80,000 a year of a small pivot, four to a drone. Each folding arm is locked by a toggle handle that pulls on an M6 draw screw, and this piece links the two.

With the origin at the pivot's centre: the handle is 22 mm wide, with a 10 mm reamed eye through both cheeks and a 14.6 mm slot between them. The draw screw crosses the pivot's axis at right angles in the middle of the slot. Its stack of conical spring washers, 14 mm at the widest and 10 mm at the end that bears on your piece, pushes with 2.1 kN. The handle swings through 51° round the pivot each time an arm is folded, while the screw holds the pivot's direction. Nothing may stick out past the handle's sides. Dust and rain reach it.

The screw passes through the pivot, so the section with the hole decides the material. Each cheek carries 1,050 N about 6.5 mm from where the springs press, which makes 6.8 N m. Beside a 6.1 mm hole the section modulus is only about 16.5 mm³, so the stress is near 410 MPa. Mild steel would yield; quenched and tempered 42CrMo4 has ample reserve.

The pin is turned from tempered bar, then flatted and cross-drilled, with zinc flake against rust. It is 9.85 mm in diameter, so it turns freely in the 10 mm eye after coating; the springs take up the play. At 22 mm long it ends flush with the handle.

A flat 4 mm from the axis gives the spring washers a square seat. It is 14.6 mm long, the width of the slot, so the full round remains in both cheeks.

The model, in build123d:

```python
"""Handle pin."""

import math
from build123d import *

def tan(a):
    return math.tan(math.radians(a))


X = (1, 0, 0)
Z = (0, 0, 1)
NX = (-1, 0, 0)
NY = (0, -1, 0)
CUT = Mode.SUBTRACT
PIN_D = 10
HANDLE_W = 22


def oblong(x0, x1, y0, y1):
    return [(x0, y0), (x1, y0), (x1, y1), (x0, y1)]


def outline(corners, radius=0, inset=0):
    """A sketch of a polygon with round corners, moved in by inset."""
    if sum(a[0] * b[1] - b[0] * a[1] for a, b in zip(corners, corners[1:] + corners[:1])) < 0:
        corners = corners[::-1]
    moved = []
    for a, b, c in zip(corners[-1:] + corners, corners, corners[1:] + corners[:1]):
        p, q = (Vector(b) - Vector(a)).normalized(), (Vector(c) - Vector(b)).normalized()
        moved.append((Vector(b) + Vector(Z).cross(p + q) * (inset / (1 + p.dot(q))), radius - math.copysign(1, p.cross(q).Z) * inset))
    with BuildSketch() as sketch:
        Polygon(*((at.X, at.Y) for at, _ in moved), align=None)
        for at, r in moved if radius else ():
            fillet(sketch.vertices().sort_by_distance(at)[0], r)
    return sketch.sketch.face()


def prism(corners, z0, z1, draft=0, radius=0, inset=0, on=Plane.XY):
    """An outline drawn from z0 to z1, narrowing by its draft."""
    ends = [on * Pos(0, 0, z) * outline(corners, radius, inset + abs(z - z0) * tan(draft)) for z in (z0, z1)]
    return Solid.make_loft([end.outer_wire() for end in ends], ruled=True)


def pad(*sizes, mode=Mode.ADD, **words):
    add(prism(*sizes, **words), mode=mode)


def pocket(*sizes, **words):
    pad(*sizes, mode=CUT, **words)


def peg(at, d, z0, z1, draft=0, on=Plane.XY):
    """A round of d at z0, narrowing toward z1 by its draft."""
    base = Plane(on.from_local_coords((*at, z0)), on.x_dir, on.z_dir * math.copysign(1, z1 - z0))
    high = abs(z1 - z0)
    return Solid.make_cone(d / 2, d / 2 - high * tan(draft), high, base) if draft else Solid.make_cylinder(d / 2, high, base)


SIDE_VIEW = Plane(origin=(0, 0, 0), x_dir=X, z_dir=NY)


def turned(profile, mode=Mode.ADD):
    """Revolves a profile of (radius, z) about z."""
    revolve(SIDE_VIEW * outline(profile), Axis.Z, mode=mode)


def ring(outer, inner, z0, z1, edge=0):
    r, R = inner / 2, outer / 2
    return [(r, z0), (R - edge, z0), (R, z0 + edge), (R, z1 - edge), (R - edge, z1), (r, z1)] if edge else oblong(r, R, z0, z1)


def hole(at, along, d, depth):
    return {"at": tuple(at), "along": tuple(along), "d": d, "depth": depth}


def drill(holes):
    tools = []
    for h in holes:
        on = Plane(h["at"], z_dir=h["along"])
        tools += [peg((0, 0), h.get("ream", h["d"]), 0, h["depth"], on=on), Solid.make_cone(h["d"] / 2, 0, 0.3 * h["d"], on.offset(h["depth"]))]
    add(tools, mode=CUT)
    if threads := [peg((0, 0), h["tap"], 0, h["tap_depth"], on=Plane(h["at"], z_dir=h["along"])) for h in holes if "tap" in h]:
        add(threads, mode=CUT)


HANDLE_SLOT = 14.6
HANDLE_PIN_D = PIN_D - 0.15  # free in the hardened handle; the springs take up the play
HANDLE_PIN = [(0, -HANDLE_W / 2), (HANDLE_PIN_D / 2, -HANDLE_W / 2), *ring(HANDLE_PIN_D, 0, 0, HANDLE_W / 2, 0.5)[3:]]
HANDLE_PIN_FLAT, HANDLE_PIN_HOLES = 4, [hole((PIN_D / 2, 0, 0), NX, 6.1, PIN_D + 2)]

with BuildPart() as pin:
    turned(HANDLE_PIN)
    pocket(oblong(HANDLE_PIN_FLAT, 6, -6, 6), -HANDLE_SLOT / 2, HANDLE_SLOT / 2)  # seat of the spring washers
    drill(HANDLE_PIN_HOLES)

result = pin.part
```
